Each digit of an air-driven glove needs an anchor where its air hose meets its bellows; five to a glove makes 100,000 a year. From the anchor's station on the stretch cloth, the bellows' axis runs 11.5 mm up. The first fold begins 3.5 mm ahead, and behind it comes a soft cuff, 10.6 mm inside, 11.8 mm outside and 5.25 mm long, to be joined airtight. From behind comes a rubber hose of 3.5 x 6 mm. Air at 120 kPa pushes the anchor back with 18 N, and suction pulls it forward with 6.8 N. It is sewn down before the bellows is fitted, and neighbouring digits lie 21 mm apart.

The push acts 11.5 mm above the cloth and tries to tip the anchor backward. So the ring stands on a sole, 13 mm wide and 2.2 mm thick, that reaches 9.5 mm behind its middle and 7 mm in front. Six needle holes lie on both sides of the ring. The two front ones then take 18 x 11.5 / (9.5 + 5.1) = 14 N between them. Two gussets stiffen the longer end.

The cuff is bonded over a 10.5 mm spigot inside the ring, 0.1 mm under its bore. The ring stands 0.9 mm clear of the cuff and shields the joint. Behind the ring stands a barb with a 4.5 mm crest for the 3.5 mm hose, with a 1.8 mm air bore.

It is moulded in ABS in two halves that draw along the bore. Slides form the neck behind the barb and the needle holes.

The model, in CadQuery:

```python
"""Root socket. The first bellows' cuff is bonded over a spigot inside the ring."""

import math
import cadquery as cq

PORT_BORE = 1.8
BELLOWS_Z = 11.5
NECK_D = 11.8
BELLOWS_WALL = 0.6
STUB_D = NECK_D - 2 * BELLOWS_WALL - 0.1
HOLDER_L, HOLDER_AF, WAIST_W, FOOT_W, FOOT_T = 6.5, 16.4, 14.4, 16.4, 3.5
NEEDLE_D = 1.4
TOE, HEEL_L, END_SOLE, GUSSET, END_CORE = 9.5, 7, (13, 2.2), (1.3, 6), (10, 1.4)  # the sole: reach behind and in front, width and thickness; its ribs; the slot over it
END_STITCHES = [(x, y) for x in (-5.1, 5.1, 7.7) for y in (-3.4, 3.4)]  # on both sides of the ring
END_WALL, SPIGOT_D, SPIGOT_BORE, SPIGOT_ROOM = 1.5, STUB_D, 7.6, 13.6
ROOT_BARB = (3.9, 4.5, 6.5)


def tan(degrees):
    return math.tan(math.radians(degrees))


def turned(outline):
    """A round solid on the bellows' axis from (radius, height) corners."""
    return (
        cq.Workplane("XZ", origin=(0, 0, BELLOWS_Z))
        .polyline([p[::-1] for p in outline])
        .close()
        .revolve(360, (0, 0), (1, 0))
    )


def drafted(profile, reach, taper=0.6):
    """A profile drawn on YZ, extruded along x with draft on its sides and sharp corners."""
    wire = profile.val()
    end = wire.offset2D(-abs(reach) * tan(taper), "intersection")[0]
    return cq.Workplane(obj=cq.Solid.makeLoft([wire, end.moved(cq.Location((reach, 0, 0)))]))


def barb(sizes, start, way=1):
    """The outline of a hose barb, from its root to its tip."""
    stem, crest, length = sizes
    return [(r / 2, start + way * z) for r, z in ((stem, 0), (stem, length - 3), (crest, length - 3), (crest, length - 2.6), (stem - 0.2, length))]


def both_sides(side):
    return [*side, *[(-y, z) for y, z in side[::-1]]]


def ring_side():
    """One side of the faceted ring, from its waist up."""
    a, b = HOLDER_AF / 2, HOLDER_AF / 2 * tan(22.5)
    return [(WAIST_W / 2, FOOT_T), (WAIST_W / 2, BELLOWS_Z - b - a + WAIST_W / 2), (a, BELLOWS_Z - b), (a, BELLOWS_Z + b), (b, BELLOWS_Z + a)]


def end_piece(out):
    """A whole ring on a sole that is sewn down on both sides of it, before the bellows go in. The toe points out, away from the folds, and has two gussets; the heel lies under the folds."""
    (width, thick), (rib_t, rib_h), half = END_SOLE, GUSSET, HOLDER_L / 2

    toe_side = [(width / 2, 0), (width / 2, rib_h), (width / 2 - rib_t, rib_h), (width / 2 - rib_t, thick)]
    toe = drafted(cq.Workplane("YZ").polyline(both_sides(toe_side)).close(), out * TOE)
    slope = cq.Plane((out * half, 0, rib_h - 0.2), (0, 1, 0), (out * (rib_h - thick - 0.6), 0, TOE - half))
    toe = toe.cut(cq.Workplane(slope).rect(40, 40).extrude(20))

    ring = cq.Workplane("YZ").polyline(both_sides([(FOOT_W / 2, 0), (FOOT_W / 2, FOOT_T), *ring_side()])).close()
    slot = cq.Workplane("YZ").center(0, thick + 0.2 + END_CORE[1] / 2).slot2D(*END_CORE)
    back, front = [drafted(ring, reach).cut(drafted(slot, reach, -0.6)) for reach in (-half, half)]

    heel = drafted(cq.Workplane("YZ").center(0, thick / 2).rect(width, thick), -out * HEEL_L)
    stitches = (
        cq.Workplane("XY")
        .pushPoints([(out * x, y) for x, y in END_STITCHES])
        .circle(NEEDLE_D / 2)
        .extrude(thick)
    )
    return back.union(front).union(toe).union(heel).cut(stitches)


half, root, r = HOLDER_L / 2, ROOT_BARB[1] / 2 + 0.1, SPIGOT_D / 2
floor, tip = END_WALL - half, -half - 1 - ROOT_BARB[2]

result = (
    end_piece(-1)
    .union(turned([(0, -half), (root, -half), (root, -half - 1), *barb(ROOT_BARB, -half - 1, -1), (0, tip)]))
    .cut(turned([(r + 0.05, floor), (SPIGOT_ROOM / 2, floor), (SPIGOT_ROOM / 2 + 0.06, half), (r - 0.4, half), (r, half - 0.5)]))
    .cut(turned([(0, tip), (PORT_BORE / 2, tip), (PORT_BORE / 2 + 0.1, floor), (SPIGOT_BORE / 2, floor), (SPIGOT_BORE / 2 + 0.06, half), (0, half)]))
)
```
